This tray carries everything in a three-wheeled robot, 50 a year. From the ground under the axles' crossing, x toward the panel, it takes three 24 mm bearing housings 30 mm up, 79.5 mm out at ±60 degrees and 158 mm at 180, backed by brackets on the tray's floor that hold the gearmotors; a cover at 65 mm on (-8, ±70) and (-90, ±39.5); a deck at 48 mm on (1, ±57) and (-100, ±32); a 69 x 56 x 19 mm battery from below at (-44, -15); its door, with a foam pad, at 14.5 mm on (-44, -48.5) and (-44, 18.5); a power board at 23.5 mm on (-78.5, 28), (-20, 28), (-9.5, 58.5) and (-48, 50.5); a probe holder at 51 mm on (-46, -37) and (-14, -55); a 30 mm fan near (-122, 38); and M12 panel parts at x = 62, (y, z) = (±13, 31.5), (±33, 26.5) and (0, 53.5). A wheel presses up with 70 N, 31.5 mm outside its face.

So many neighbours at odd heights and angles call for a shape that is free of tools, and 50 a year won't pay for a mould. I print it in PA12 powder, and loose powder blows out through the open top. Walls are 3 mm and the floor 2.5 mm.

Posts 8 mm across rise from the floor to deck, power board and probe holder, with 4 mm holes for brass inserts. Only the probe holder's post at (-46, -37) lies over the battery, and stands on its bridge. The wheel faces get 24.6 mm holes, 0.3 mm clear all round, and screw holes of 3.6 mm, since a printed pattern must meet a machined one. Floor holes take the screws of the brackets' feet, so the wheel's moment goes into wall and floor.

The battery enters through an opening in the floor, between low walls, and stops under a 4 mm thick bridge. The flank is hollow, so the fan gets a flat seat behind a slotted grille. Two round grooves, 1 mm into the floor, let a socket wrench reach the nuts of the two lowest panel parts. A 2 mm lip on the rim locates the cover.

The model, in CadQuery:

```python
"""Chassis."""

import math
import cadquery as cq

PANEL_X, PANEL_HALF = 62, 56  # the control panel: its place and half its width
FACE_W, FACE_ANGLE = 60, 60  # a wheel face: width, and angle of the side faces to the panel
NOSE_X, FLANK_SAG = -158, 5.5
BELLY = 14.5
SEAM = 65
CORNER_R = 2
WALL, FLOOR_T = 3, 2.5
LIP_T = 1.3
LIP_H = 2
FLOOR = BELLY + FLOOR_T
FACE_R = PANEL_X * math.cos(math.radians(FACE_ANGLE)) + PANEL_HALF * math.sin(math.radians(FACE_ANGLE))
HIP = (PANEL_X - FACE_W * math.sin(math.radians(FACE_ANGLE)), PANEL_HALF + FACE_W * math.cos(math.radians(FACE_ANGLE)))
COLUMNS = [(-8, 70), (-8, -70), (-90, 39.5), (-90, -39.5)]  # cover screws
COLUMN_D, COLUMN_BORE, COLUMN_SEAT = 10, 6.5, 6
BOSS_D = 8
INSERT_D = 4
INSERT_HOLE = 7.5
M3_WIDE = 3.6  # where a printed hole pattern meets a bent, cut or printed one
FAN_ALONG = 0.79
FAN_Z = 32.3
AIR_SLOT = 2.5
FAN_SIZE = 30
FAN_PITCH = 24
FAN_BORE = 27.6
FAN_SEAT, FAN_SEAT_RIM, FAN_SCREW_CLEAR, FAN_SPOT_D, FAN_SPOT, GRILLE_PITCH, GRILLE_SLOTS = 2, 2.5, 3, 5.6, 2, 4, 7
WHEEL_R = 30
LEAD_IN = 0.5
HOUSING_D = 24
HOUSING_T = 3
HOUSING_PLAY = 0.6
HOUSING_BACK = -WALL - HOUSING_T
BRACKET_HALF = 23
FOOT_W = 12
FOOT_HOLE = 12
FOOT_X = BRACKET_HALF - FOOT_W / 2
WALL_NUTS = [(-17.5, 9), (17.5, 9), (-6.5, 22), (6.5, 22)]
WALL_SCREWS = [WALL_NUTS[:3], WALL_NUTS[:2] + WALL_NUTS[3:], WALL_NUTS]
PANEL_THREAD = 12
PANEL_HOLE = 12.3
BUTTON_Y = 13
BUTTON_Z = 31.5
LAMP_Y = 33
LAMP_Z = 26.5
JACK_Z = 53.5
JACK_FLATS = 11
WRENCH_D, WRENCH_L = 21, 50  # room for a 14 mm socket on each lamp's nut
PACK_AT = (-44, -15)
PACK_L = 69
PACK_W = 56
PACK_H = 19
PAD_SQUEEZED = 2
PACK_TOP = BELLY + PAD_SQUEEZED + PACK_H
DOOR_SPAN = 67
BRIDGE_W = 20
BRIDGE_T = 4
CRADLE_T, CRADLE_H, CRADLE_LEG, CRADLE_PLAY = 2, 10, 12, 0.5
PACK_PLUG = (12, 11, 5.5)
PACK_WIRE_D = 1.8
PACK_WIRE_Z = PACK_TOP + PACK_PLUG[2] / 2
SADDLE_AT, SADDLE, SADDLE_BAR, SADDLE_TOP = (-80, 19), (6, 6.5), 2, PACK_WIRE_Z - PACK_WIRE_D / 2  # the lead is tied down here
TIE_W = 2.5
TIE_T = 1
TIE_PLAY = 1
DECK_Z, DECK_T = 48, 3
DECK_TOP = DECK_Z + DECK_T
DECK_POSTS = [(1, 57), (1, -57), (-100, 32), (-100, -32)]  # beside the boards, so that the deck lifts off with them
PROBE_AT = (-30, -46)
CUP_EAR_Y = 18.5
CUP_TURN = 60
POWER_AT, POWER_Z = (-42, 42), FLOOR + 6.5
POWER_HOLES = [(-36.5, -14), (22, -14), (32.5, 16.5), (-6, 8.5)]


def wall_plane(angle, radius):
    """On the outside of a wall: x to the right, y up, z outward."""
    out = cq.Vector(math.cos(math.radians(angle)), math.sin(math.radians(angle)), 0)
    right = cq.Vector(0, 0, 1).cross(out)
    return cq.Plane(out * radius + cq.Vector(0, 0, WHEEL_R), right, out)


def flank_plane(along, height):
    """On the outside of the right flank: x toward the nose, y up, z outward."""
    tangent = FLANK.tangentAt(along)
    return cq.Plane(FLANK.positionAt(along) + cq.Vector(0, 0, height), tangent, tangent.cross(cq.Vector(0, 0, 1)))


FLANK = cq.Workplane("XY").moveTo(*HIP).sagittaArc((NOSE_X, FACE_W / 2), FLANK_SAG).val()
FAN = flank_plane(FAN_ALONG, FAN_Z)
WALLS = [wall_plane(-FACE_ANGLE, FACE_R), wall_plane(FACE_ANGLE, FACE_R), wall_plane(180, -NOSE_X)]
BUTTONS = [(s * BUTTON_Y, BUTTON_Z) for s in (-1, 1)]
LAMPS = [(s * LAMP_Y, LAMP_Z) for s in (-1, 1)]
FEET = [wall.toWorldCoords((s * FOOT_X, 0, HOUSING_BACK - FOOT_HOLE)).toTuple()[:2] for wall in WALLS for s in (-1, 1)]
DOOR_SCREWS = [(PACK_AT[0], PACK_AT[1] + s * DOOR_SPAN / 2) for s in (-1, 1)]
POWER_POSTS = [(POWER_AT[0] + x, POWER_AT[1] + y) for x, y in POWER_HOLES]
CUP_EARS = [
    (
        PROBE_AT[0] - s * CUP_EAR_Y * math.sin(math.radians(CUP_TURN)),
        PROBE_AT[1] + s * CUP_EAR_Y * math.cos(math.radians(CUP_TURN)),
    )
    for s in (-1, 1)
]
POSTS = [(*p, z) for posts, z in ((DECK_POSTS, DECK_Z), (POWER_POSTS, POWER_Z), (CUP_EARS, DECK_TOP)) for p in posts]


def level(z, at=(0, 0)):
    """A horizontal workplane at a height."""
    return cq.Workplane("XY", origin=(*at, z))


def plan(bottom, height, inset=0, corner=0):
    """The body from above: panel, two wheel faces, two hollow flanks and the nose."""
    outline = (
        level(bottom)
        .moveTo(PANEL_X, -PANEL_HALF)
        .lineTo(PANEL_X, PANEL_HALF)
        .lineTo(*HIP)
        .sagittaArc((NOSE_X, FACE_W / 2), FLANK_SAG)
        .lineTo(NOSE_X, -FACE_W / 2)
        .sagittaArc((HIP[0], -HIP[1]), FLANK_SAG)
        .close()
    )
    if inset:
        outline = outline.offset2D(-inset, "intersection")
    body = outline.extrude(height)
    if corner:
        body = body.edges("|Z").fillet(corner)
    return body


def band(bottom, height, outer, inner):
    """A strip along the wall, between two insets."""
    return plan(bottom, height, outer, CORNER_R / 2).cut(plan(bottom, height, inner))


def columns():
    """The four screw columns, each tied to its flank."""
    return (
        level(FLOOR)
        .pushPoints([(x, y + math.copysign(COLUMN_D / 2, y)) for x, y in COLUMNS])
        .slot2D(2 * COLUMN_D, COLUMN_D, 90)
        .extrude(SEAM - FLOOR)
        .intersect(plan(FLOOR, SEAM - FLOOR, WALL / 2))
    )


chassis = (
    plan(BELLY, SEAM - BELLY, 0, CORNER_R)
    .faces("<Z")
    .edges()
    .chamfer(LEAD_IN)
    .cut(plan(FLOOR, SEAM - FLOOR, WALL))
    .union(columns())
    .union(band(SEAM, LIP_H, WALL - LIP_T, WALL))
)

# low walls that locate the battery
cradle = (
    level(FLOOR, PACK_AT)
    .rect(PACK_L + 2 * (CRADLE_PLAY + CRADLE_T), PACK_W + 2 * (CRADLE_PLAY + CRADLE_T))
    .extrude(CRADLE_H)
    .cut(level(FLOOR, PACK_AT).rect(PACK_L - 2 * CRADLE_LEG, 2 * PACK_W).extrude(CRADLE_H))
    .cut(  # the motors' ends pass here as the drives go in
        level(FLOOR, PACK_AT).box(2 * PACK_L, PACK_W / 2 + CRADLE_PLAY, CRADLE_H, centered=(True, False, False))
    )
)
chassis = chassis.union(cradle)

# the door's pad presses the battery up against this bridge
chassis = chassis.union(
    level(FLOOR, PACK_AT).rect(BRIDGE_W, DOOR_SPAN + BOSS_D).extrude(PACK_TOP + BRIDGE_T - FLOOR)
)

# saddle for the battery's lead, with a tunnel for the tie
chassis = chassis.union(level(FLOOR, SADDLE_AT).rect(*SADDLE).extrude(SADDLE_TOP - FLOOR)).cut(
    level(SADDLE_TOP - SADDLE_BAR, SADDLE_AT).rect(SADDLE[0], TIE_W + TIE_PLAY).extrude(-(TIE_T + TIE_PLAY))
)

for x, y, top in POSTS:  # for deck, power board and probe holder
    chassis = chassis.union(level(FLOOR, (x, y)).circle(BOSS_D / 2).extrude(top - FLOOR)).cut(
        level(top, (x, y)).circle(INSERT_D / 2).extrude(-INSERT_HOLE)
    )

chassis = chassis.cut(
    level(BELLY, PACK_AT).rect(PACK_L + 2 * CRADLE_PLAY, PACK_W + 2 * CRADLE_PLAY).extrude(PACK_TOP - BELLY)
).cut(level(BELLY).pushPoints(DOOR_SCREWS).circle(INSERT_D / 2).extrude(INSERT_HOLE))

# a flat seat for the fan
chassis = chassis.union(
    cq.Workplane(FAN)
    .workplane(offset=-WALL - FAN_SEAT)
    .rect(FAN_SIZE + 2 * FAN_SEAT_RIM, FAN_SIZE + 2 * FAN_SEAT_RIM)
    .extrude(FAN_SEAT + WALL / 2)
)

# its grille
fan_depth = LEAD_IN + WALL + FAN_SEAT
fan_face = cq.Workplane(FAN).workplane(offset=LEAD_IN)
fan_bore = fan_face.circle(FAN_BORE / 2).extrude(-fan_depth)
fan_lands = fan_face.rarray(FAN_PITCH, FAN_PITCH, 2, 2).circle(FAN_SPOT_D / 2 + 1).extrude(-fan_depth)
grille = (
    fan_face.rarray(GRILLE_PITCH, 1, GRILLE_SLOTS, 1)
    .rect(AIR_SLOT, FAN_SIZE)
    .extrude(-fan_depth)
    .intersect(fan_bore)
    .cut(fan_lands)
)
chassis = (
    chassis.cut(grille)
    .cut(fan_face.rarray(FAN_PITCH, FAN_PITCH, 2, 2).circle(FAN_SCREW_CLEAR / 2).extrude(-fan_depth))
    .cut(fan_face.rarray(FAN_PITCH, FAN_PITCH, 2, 2).circle(FAN_SPOT_D / 2).extrude(-LEAD_IN - FAN_SPOT))
)

# cover screws
chassis = chassis.cut(level(BELLY).pushPoints(COLUMNS).circle(COLUMN_BORE / 2).extrude(SEAM - COLUMN_SEAT - BELLY)).cut(
    level(BELLY).pushPoints(COLUMNS).circle(M3_WIDE / 2).extrude(SEAM - BELLY)
)

chassis = chassis.cut(level(BELLY).pushPoints(FEET).circle(M3_WIDE / 2).extrude(FLOOR_T))

for wall, screws in zip(WALLS, WALL_SCREWS):
    chassis = chassis.cut(
        cq.Workplane(wall)
        .circle((HOUSING_D + HOUSING_PLAY) / 2)  # for the bearing housing
        .pushPoints(screws)
        .circle(M3_WIDE / 2)
        .extrude(-WALL)
    )

panel = cq.Workplane("YZ", origin=(PANEL_X, 0, 0))
chassis = chassis.cut(panel.pushPoints(BUTTONS + LAMPS).circle(PANEL_HOLE / 2).extrude(-WALL)).cut(
    panel.workplane(offset=-WALL).pushPoints(LAMPS).circle(WRENCH_D / 2).extrude(-WRENCH_L)
)

jack = cq.Workplane("YZ", origin=(PANEL_X, 0, JACK_Z))
jack_flats = jack.rect(2 * PANEL_HOLE, JACK_FLATS + PANEL_HOLE - PANEL_THREAD).extrude(-WALL)  # flats keep the socket from turning
chassis = chassis.cut(jack.circle(PANEL_HOLE / 2).extrude(-WALL).intersect(jack_flats))

result = chassis
```
